The platform of a nanopositioning stage carries a 10 N load on four M2.5 screws, 24 × 20 mm apart at z = 15, and moves ±0.15 mm along y; some users fit screws that are too long. Measured from the centre of the stage's mounting face, it sits in a 13 × 11 mm carriage pocket with its floor at z = 9.2 and 1.3 mm corners, held by four M2 screws from below on 8.8 × 6.4 mm, and must clear a deck at z = 11, open from y = −13.1 to −7.065 between x = ±8.8, and a border window of 30.6 × 25.8 mm. Two fixed lugs, from x = ±8.5 outward, 8 mm wide in y and with their tops at z = 13.2, must stop it after 0.28 mm of travel or 0.05 mm of sinking, and a 15 mm wide sensor plate hangs from it with its top at z = 10, its back at y = −8.5 and two M1.6 screws 11 mm apart at y = −10.25. 600 a year.

Low moving mass keeps the resonance high, so the plate is milled from aluminium 7075-T6. The table is 30 × 25 mm and 3.8 mm thick, with its underside 0.2 mm above the deck.

The load threads are blind: 2.6 mm of thread and 3.3 mm of drilling, milled flat at the bottom because a drill's point would break through, leave a 0.5 mm floor, so a long screw stops in the plate.

A pad of 12.97 × 10.97 mm locates in the carriage pocket with 0.03 mm of play. Its underside is lapped and left bare.

Each lug gets a notch 8.56 mm wide, which gives 0.28 mm either way, with its ceiling at z = 13.25, 0.05 mm above the lug. The plate is still 1.75 mm thick there.

At the front a pad comes down to z = 10 for the sensor plate. Behind it a rib 0.9 mm thick goes on to z = 9.2 and forms the shoulder that sets the plate's position.

The model, in OpenSCAD:

```openscad
// Platform.

$fn = 96;

HEIGHT = 15;
LOW_Z = 1;  // underside of the flexures
DECK_Z = 11;  // top of the flexures
DECK_X = 17.5;
CORNER = 1.3;  // milled corners
CLEAR = 0.3;  // room round what moves
PLAY = 0.2;  // room round what hardly moves
LUG_X = 8.5;  // overload stops
LUG_W = 8;
LUG_Z = 13.2;
STOP = 0.28;  // past the stroke from -20 to 80 C
DROP = 0.05;  // pressed down hard, the platform lands on the lugs
TABLE_W = 30;
TABLE_L = 25;
TABLE_EDGE = 0.2;
LOAD_PITCH = [24, 20];
LOAD_THREAD = 2.5;  // ISO 261 M2.5
LOAD_MOUTH = 3;
LOAD_DEPTH = 2.6;  // blind, so that a long screw stops in the platform
LOAD_CORE = 2.05;
LOAD_DRILLED = 3.3;
PAD_W = 13;  // the pad registers in a pocket of the carriage
PAD_L = 11;
PAD_Z = 9.2;
PAD_FIT = 0.03;
RIB_T = 0.9;  // the target's shoulder
FIX_PITCH = [8.8, 6.4];
FIX_THREAD = 2;  // blind M2
FIX_DEPTH = 3.6;
FIX_CORE = 1.6;
FIX_DRILLED = 4.2;
GUARD_W = 15;
GUARD_H = 8;
GUARD_T = 3.5;
GUARD_PITCH = 11;
GUARD_THREAD = 1.6;  // blind M1.6
GUARD_DEPTH = 3.05;
GUARD_CORE = 1.25;
GUARD_DRILLED = 3.6;
TARGET_Y = -12;
DRIVE_Z = (LOW_Z + DECK_Z) / 2;
TABLE_Z = DECK_Z + PLAY;
GUARD_Z = DRIVE_Z + GUARD_H / 2;
RIB_Y = TARGET_Y + GUARD_T;
eps = 0.01;

function centred(pitch) =
    [for (x = [-1, 1], y = [-1, 1]) [x * pitch[0] / 2, y * pitch[1] / 2]];

LOAD_HOLES = centred(LOAD_PITCH);
FIX_HOLES = centred(FIX_PITCH);
TARGET_HOLES = [for (x = [-1, 1]) [x * GUARD_PITCH / 2, TARGET_Y + GUARD_T / 2]];

// Block between two corners, with its upright edges rounded by r
module prism(x0, x1, y0, y1, z0, z1, r) {
    translate([x0, y0, z0])
        linear_extrude(z1 - z0)
            offset(r = r) offset(delta = -r)
                square([x1 - x0, y1 - y0]);
}

module blind_thread(thread, depth, core, drilled) {
    translate([0, 0, -eps]) {
        cylinder(d = thread, h = depth + eps);
        cylinder(d = core, h = drilled + eps);
    }
}

module table() {
    hull() {
        translate([-TABLE_W / 2, -TABLE_L / 2, TABLE_Z])
            cube([TABLE_W, TABLE_L, HEIGHT - TABLE_EDGE - TABLE_Z]);
        translate([-TABLE_W / 2 + TABLE_EDGE, -TABLE_L / 2 + TABLE_EDGE, TABLE_Z])
            cube([TABLE_W - 2 * TABLE_EDGE, TABLE_L - 2 * TABLE_EDGE, HEIGHT - TABLE_Z]);
    }
}

module pads() {
    w = PAD_W - PAD_FIT;
    l = PAD_L - PAD_FIT;
    prism(-w / 2, w / 2, -l / 2, l / 2, PAD_Z, TABLE_Z + eps, CORNER);
    translate([-GUARD_W / 2, RIB_Y, PAD_Z])
        cube([GUARD_W, RIB_T, TABLE_Z + eps - PAD_Z]);
}

module target_pad() {
    translate([-GUARD_W / 2, -TABLE_L / 2, GUARD_Z])
        cube([GUARD_W, RIB_Y + RIB_T + TABLE_L / 2, TABLE_Z + eps - GUARD_Z]);
}

module stop_notch() {
    prism(LUG_X - CLEAR, DECK_X, -LUG_W / 2 - STOP, LUG_W / 2 + STOP,
          PAD_Z, LUG_Z + DROP, CORNER);
}

module load_hole() {
    sink = (LOAD_MOUTH - LOAD_THREAD) / 2;
    rotate([180, 0, 0]) {
        blind_thread(LOAD_THREAD, LOAD_DEPTH, LOAD_CORE, LOAD_DRILLED);
        translate([0, 0, -eps])
            cylinder(r1 = LOAD_MOUTH / 2 + eps, r2 = LOAD_THREAD / 2, h = sink + eps);
    }
}

module platform() {
    difference() {
        union() {
            table();
            pads();
            target_pad();
        }
        stop_notch();
        mirror([1, 0, 0]) stop_notch();
        for (p = LOAD_HOLES)
            translate([p[0], p[1], HEIGHT])
                load_hole();
        for (p = FIX_HOLES)
            translate([p[0], p[1], PAD_Z])
                blind_thread(FIX_THREAD, FIX_DEPTH, FIX_CORE, FIX_DRILLED);
        for (p = TARGET_HOLES)
            translate([p[0], p[1], GUARD_Z])
                blind_thread(GUARD_THREAD, GUARD_DEPTH, GUARD_CORE, GUARD_DRILLED);
    }
}

platform();
```
